A slotted optical sensor must be held on the side of a linear actuator so that a blade on the carriage passes through its fork, and it must slide along the body for setting. With z from the machine's surface and y from the sensor's middle, the holder bolts to a slot-5 T-slot at z 13, by M3 slot nuts 11.5 mm long, and takes the sensor's two M3 screws at y ±9.5, z 45. The fork's centre is 8.2 mm from the sensor's back, the blade runs 11.25 mm from the body's side, a 2.5 mm lead drops from the sensor into the same T-slot, and switch slots above z 52 must stay open; the load is only the sensor's 4 g, and 2,000 are needed a year.

The blade lies 11.25 mm out and the fork 8.2 mm from the sensor's back, so 3 mm of plate between body and sensor puts the blade in the middle of the fork. A flat piece of DC01 does that with no bend to hold in tolerance. It is laser-cut, drilled and tapped in a jig, and zinc plated. At 3 mm the M3 sensor threads have six turns.

The plate is 39 mm long and runs from z 8 to z 50, which leaves the switch slots free.

Both slot screws sit to one side, at y -14.5 and -2. Their 12.5 mm spacing is just enough for two 11.5 mm nuts, and two screws keep the plate from turning. That frees the other lower corner, which is cut away from y 4 and below z 19, so the lead can enter the T-slot there without being pinched.

CAD program (CadQuery, mm):

```python
"""Sensor holder, drawn flat.

x runs along the body from the sensor's middle, y up from the machine's surface; the sensor's back lies on z = 0 and the body's side on z = 3.
"""

import cadquery as cq

CLEAR = {3: 3.4, 4: 4.5, 5: 5.5}
TSLOT_Z = 13
HOLDER_L, HOLDER_T, HOLDER_Z, HOLDER_NOTCH, HOLDER_SCREW_Y = 39, 3, (8, 50), (4, 19), (-14.5, -2)
FORK_SCREW_Y = 9.5
FORK_SCREW_Z = 45

low, high = HOLDER_Z
notch_x, notch_y = HOLDER_NOTCH

# the lead enters the T-slot at this open corner
notch = (
    cq.Workplane("XY")
    .box(HOLDER_L, HOLDER_L, HOLDER_T, centered=False)
    .edges("|Z")
    .fillet(2)
    .translate((notch_x, notch_y - HOLDER_L, 0))
)

holder = (
    cq.Workplane("XY")
    .center(0, (low + high) / 2)
    .rect(HOLDER_L, high - low)
    .extrude(HOLDER_T)
    .edges("|Z")
    .fillet(2)
    .cut(notch)
    .faces(">Z")
    .workplane(origin=(0, 0, 0))
    .pushPoints([(y, TSLOT_Z) for y in HOLDER_SCREW_Y])
    .hole(CLEAR[3])
    .faces(">Z")
    .workplane(origin=(0, 0, 0))
    .pushPoints([(y, FORK_SCREW_Z) for y in (-FORK_SCREW_Y, FORK_SCREW_Y)])
    .hole(3)
)

result = holder
```
